A toothed belt, 5 mm pitch and 9 mm wide, drives the roll joint of a robot arm, and this is the 30-tooth pulley on the motor. All heights are from the motor's mounting face. The shaft is 14 mm across, with a shoulder at 4 and its end at 30; it has a 5 mm key that is 19 mm long and stands 2 mm proud, and an M5 end thread with a 21 mm washer. The belt's middle runs at 22. The driven pulley has a rim only on the side away from the motor. The fitted pulley must pass a 53 mm window. It turns at 3550 rpm and carries about 2.1 N m at peak, in a closed case. Yearly need: 500.

Thirty teeth give a toothed diameter of 46.6 mm. I turn the blank from 6061-T6, which keeps the inertia on the motor low, ream the bore, mill the grooves and broach the keyway.

The key bears with 2.1 / 0.007 = 300 N on 2 x 19 mm, or 8 MPa, which aluminium carries easily.

There is one rim, on the motor side. The driven pulley guides the belt's other edge, so a second rim is not needed, and the grooves stay open at the front for the cutter. The rim is 50.6 mm across and passes the 53 mm window. The toothed part is 10 mm wide for the 9 mm belt.

The hub runs from 4 to 31 mm. It ends 1 mm beyond the shaft, so the end washer clamps the pulley against the shoulder and does not bottom on the shaft.

The part in build123d (millimetres):

```python
"""Roll motor pulley."""

import math
from typing import NamedTuple
from build123d import *

class Frame(NamedTuple):
    """A servo motor's frame size. The flange's face is z = 0, and the shaft points up."""
    side: float
    flange: float
    pilot_d: float
    pilot_h: float
    screw: int
    circle: float
    shaft_d: float
    shaft_l: float
    key: float
    end_screw: int
    brake_l: float
    encoder_l: float
    encoder_d: float
    socket_h: float

    @property
    def spots(self):
        return ring(self.circle, 4, 45)


class Belt(NamedTuple):
    """An HTD belt section, and the grooves of its pulleys."""
    pitch: float
    width: float
    back: float
    pitch_line: float
    groove_d: float
    groove_depth: float

    @property
    def toothed_z(self):
        return BELT_Z - (self.width + 1) / 2, BELT_Z + (self.width + 1) / 2

    def pulley_r(self, teeth):
        return round(teeth * self.pitch / (2 * math.pi) - self.pitch_line, 2)


def polar(r, angle):
    return r * math.cos(math.radians(angle)), r * math.sin(math.radians(angle))


def ring(d, count, first=0):
    return [polar(d / 2, first + 360 * k / count) for k in range(count)]


def oblong(u0, u1, v0, v1, r):
    return [(u0, v0, r), (u1, v0, r), (u1, v1, r), (u0, v1, r)]


LEAD = 0.5  # lead-in of seats and spigots
COMPACT = Frame(60, 8, 50, 3, 5, 70, 14, 30, 5, 5, 34, 26, 54, 12)
ROLL_BELT = Belt(5, 9, 1.7, 0.57, 3.2, 2.15)
ROLL_TEETH = (30, 52)
BELT_Z = 22  # the belt's middle, from the motor's face


def rounded(corners, plane=Plane.XY):
    """A polygon of corners (u, v[, radius]); a negative radius is a chamfer."""
    points, edges, ends = [Vector(c[0], c[1]) for c in corners], [], []
    for k, corner in enumerate(corners):
        here, r = points[k], corner[2] if len(corner) > 2 else 0
        a, b = (points[k - 1] - here).normalized(), (points[(k + 1) % len(points)] - here).normalized()
        half = math.radians(a.get_angle(b)) / 2
        back = r / math.tan(half) if r > 0 else -r
        ends.append((here + a * back, here + b * back))
        if r < 0:
            edges.append(Edge.make_line(*ends[k]))
        elif r:
            middle = here + (a + b).normalized() * (r / math.sin(half) - r)
            edges.append(Edge.make_three_point_arc(ends[k][0], middle, ends[k][1]))
        edges.append(k)
    edges = [Edge.make_line(ends[e][1], ends[(e + 1) % len(ends)][0]) if isinstance(e, int) else e for e in edges]
    face = Face(Wire(edges))
    return plane * (face if face.normal_at().Z > 0 else -face)


def turned(profile, plane=Plane.XY, mode=Mode.ADD):
    """Revolves corners (radius, z[, fillet]) about the plane's z."""
    half = Plane(plane.origin, x_dir=plane.x_dir, z_dir=-plane.y_dir)
    return revolve(rounded(profile, half), Axis(plane.origin, plane.z_dir), mode=mode)


KEYWAY_DEPTH = {6: 2.8, 5: 2.3}


def keyway(frame, length):
    return extrude(rounded(oblong(0, frame.shaft_d / 2 + KEYWAY_DEPTH[frame.key], -frame.key / 2, frame.key / 2, 0)), length, mode=Mode.SUBTRACT)


def cut_grooves(belt, teeth):
    """The round-bottomed grooves of an HTD pulley."""
    z0, z1 = belt.toothed_z
    with BuildSketch(Plane.XY.offset(z0)) as grooves:
        with PolarLocations(belt.pulley_r(teeth) - belt.groove_depth + belt.groove_d, teeth):
            SlotOverall(2 * belt.groove_d, belt.groove_d)
    extrude(grooves.sketch, z1 - z0, mode=Mode.SUBTRACT)


def roll_motor_pulley_profile():
    """Keyed, and drawn against the shaft's shoulder by an end screw."""
    r, hub, bore, (z0, z1) = ROLL_BELT.pulley_r(ROLL_TEETH[0]), 14, COMPACT.shaft_d / 2, ROLL_BELT.toothed_z
    start, end = COMPACT.pilot_h + 1, COMPACT.shaft_l + 1
    return [(bore, start, -LEAD), (hub, start), (hub, z0 - 1), (r + 2, z0 - 1), (r + 2, z0), (r, z0), (r, z1), (hub, z1), (hub, end), (bore, end)]


with BuildPart() as pulley:
    turned(roll_motor_pulley_profile())
    cut_grooves(ROLL_BELT, ROLL_TEETH[0])
    keyway(COMPACT, COMPACT.shaft_l + 1)

result = pulley.part
```
